- Middle shaft of a robot elbow's three-stage belt gearing: takes torque from a 72-tooth wheel and passes it on through a 16-tooth pinion.
- Datum: midway between two frame plates, whose inner faces lie 24 mm to each side.
- Flanged bearings, 8 × 19 × 6 mm, one in each plate. Their inner ends lie 22.5 mm from the datum.
- Wheel: 10 mm bore with 0.4 mm chamfers, 17 mm long with its boss, against one bearing; parallel key 3 × 3 × 14, and retaining compound.
- Pinion, on the other side: 3GT profile for a 15 mm belt, teeth no nearer than 2.5 mm to the plate.
- Peak torque 2.26 N m before belt losses, about 310 rpm, both directions.
- Dry room, behind covers without seals; 16 hours a day.
- 30 a year.

Sixteen 3GT teeth have a pitch radius of 7.64 mm, so 2.26 N m pulls 296 N at the belt. A separate pinion would leave only 1.1 mm of wall between a 10 mm bore and the tooth roots, with a keyway still to cut. The teeth are therefore hobbed on the shaft itself, and 42CrMo4 is chosen for their wear.

The shaft is 57 mm long. The pinion is 16 mm wide, 1 mm more than its belt. The shaft beside it is 10.8 mm on one side and 10 on the other, below the 12.2 mm tooth root, so the hob runs out freely.

The wheel's seat is 17 mm long and ends at a 0.4 mm shoulder. That is no wider than the chamfer in the wheel's bore, so it meets the wheel only at an edge and gives it no face to bear on. Retaining compound, in the 0.02 mm between seat and bore, holds the wheel along the shaft. The keyway is 1.8 mm deep. Torsion in the 10 mm section is 16 × 2,260/(π × 10³) = 11.5 MPa, before the keyway's effect. The 8 mm journals are 0.006 mm over size, for a light press fit in the bearings.

The part in FreeCAD (millimetres):

```python
"""J4 fast layshaft."""

import math
import FreeCAD as App
import Part
from FreeCAD import Vector

EDGE = 0.4
PRESS = 0.02  # off a seat for a bearing, bush, pin or key (N7)
JOURNAL = 0.006  # on a shaft in a bearing (k5)
FLANGE_WIDTH = 1.5
BELT_MARGIN = 2.5  # from a plate to the nearest teeth

# 3GT belt
PITCH, LINE, DEEP, GROOVE, CORNER = 3, 0.38, 1.15, 0.9, 0.3

# J4 gearbox
GAP = 24
SMALL_D, SMALL_B = 8, 6  # F698
PINION = 16
WIDTH = 15  # of the belts on the pinion and on the wheel

Z = Vector(0, 0, 1)


def polar(r, degrees, centre=(0, 0)):
    return centre[0] + r * math.cos(math.radians(degrees)), centre[1] + r * math.sin(math.radians(degrees))


def heading(a, b):
    return math.degrees(math.atan2(b[1] - a[1], b[0] - a[0]))


def stepped(steps):
    """(r, z) along a turned face given as z, d, z, d, ... z, with its sharp edges broken."""
    zs, rs = steps[::2], [d / 2 for d in steps[1::2]]
    points = []
    for k, r in enumerate(rs):
        low = k == 0 or r - rs[k - 1] > 2 * EDGE
        high = k == len(rs) - 1 or r - rs[k + 1] > 2 * EDGE
        points += [(r - EDGE, zs[k]), (r, zs[k] + EDGE)] if low else [(r, zs[k])]
        points += [(r, zs[k + 1] - EDGE), (r - EDGE, zs[k + 1])] if high else [(r, zs[k + 1])]
    return points


def turned(outside):
    """Revolves a stepped outside about z."""
    points = [Vector(r, 0, z) for r, z in stepped(outside) + [(0, outside[-1]), (0, outside[0])]]
    return Part.Face(Part.makePolygon(points + points[:1])).revolve(Vector(0, 0, 0), Z, 360)


def grooves(tip, root, start, end):
    """The round grooves of a 3GT pulley; one lies on +x."""
    middle, edge = root + GROOVE, tip - CORNER
    half = math.degrees(math.acos((middle ** 2 + edge ** 2 - (GROOVE + CORNER) ** 2) / (2 * middle * edge)))
    lean = heading((middle, 0), polar(edge, half))

    def flank(side):
        return Vector(*polar(GROOVE, side * lean, (middle, 0)), start)

    def crest(side):
        return Vector(*polar(tip, side * half), start)

    def rounding(side):
        return Vector(*polar(CORNER, side * (lean - 180 + half) / 2, polar(edge, side * half)), start)

    top = Vector(tip + 1, 0, start)
    wire = Part.Wire([
        Part.Arc(flank(1), Vector(root, 0, start), flank(-1)).toShape(),
        Part.Arc(flank(-1), rounding(-1), crest(-1)).toShape(),
        Part.LineSegment(crest(-1), top).toShape(),
        Part.LineSegment(top, crest(1)).toShape(),
        Part.Arc(crest(1), rounding(1), flank(1)).toShape(),
    ])
    groove = Part.Face(wire).extrude(Vector(0, 0, end - start))
    return [groove.rotated(Vector(0, 0, 0), Z, 360 * k / PINION) for k in range(PINION)]


def keyway(floor, height, at, width, travel):
    """A round-ended slot along z, cut toward +x from its floor."""
    r, low, high = width / 2, at - travel / 2, at + travel / 2
    wire = Part.Wire([
        Part.LineSegment(Vector(floor, r, low), Vector(floor, r, high)).toShape(),
        Part.Arc(Vector(floor, r, high), Vector(floor, 0, high + r), Vector(floor, -r, high)).toShape(),
        Part.LineSegment(Vector(floor, -r, high), Vector(floor, -r, low)).toShape(),
        Part.Arc(Vector(floor, -r, low), Vector(floor, 0, low - r), Vector(floor, r, low)).toShape(),
    ])
    return Part.Face(wire).extrude(Vector(height, 0, 0))


# Seat, width and length of the DIN 6885 key in the wheel
seat, key, key_long = SMALL_D + 2, 3, 14

# The pinion lies toward +z, the wheel's seat toward -z.
tip = round(PINION * PITCH / (2 * math.pi) - LINE, 2)
root = tip - DEEP
d = SMALL_D + JOURNAL
inner, outer = GAP - FLANGE_WIDTH, GAP - BELT_MARGIN
shoulder, teeth = WIDTH + 1 - outer, (outer - WIDTH - 1, outer)
steps = [-inner - SMALL_B, d, -inner, seat - 0.02, shoulder, seat + 0.8, teeth[0], 2 * tip, outer, seat, inner, d, inner + SMALL_B]
key_at = (shoulder - inner) / 2
key_floor = seat / 2 - 0.6 * key

shaft = turned(steps)
shaft = shaft.cut(grooves(tip, root, *teeth))
shaft = shaft.cut(keyway(key_floor, key, key_at, key - PRESS, key_long - key))

result = shaft.removeSplitter()
Part.show(result)
```
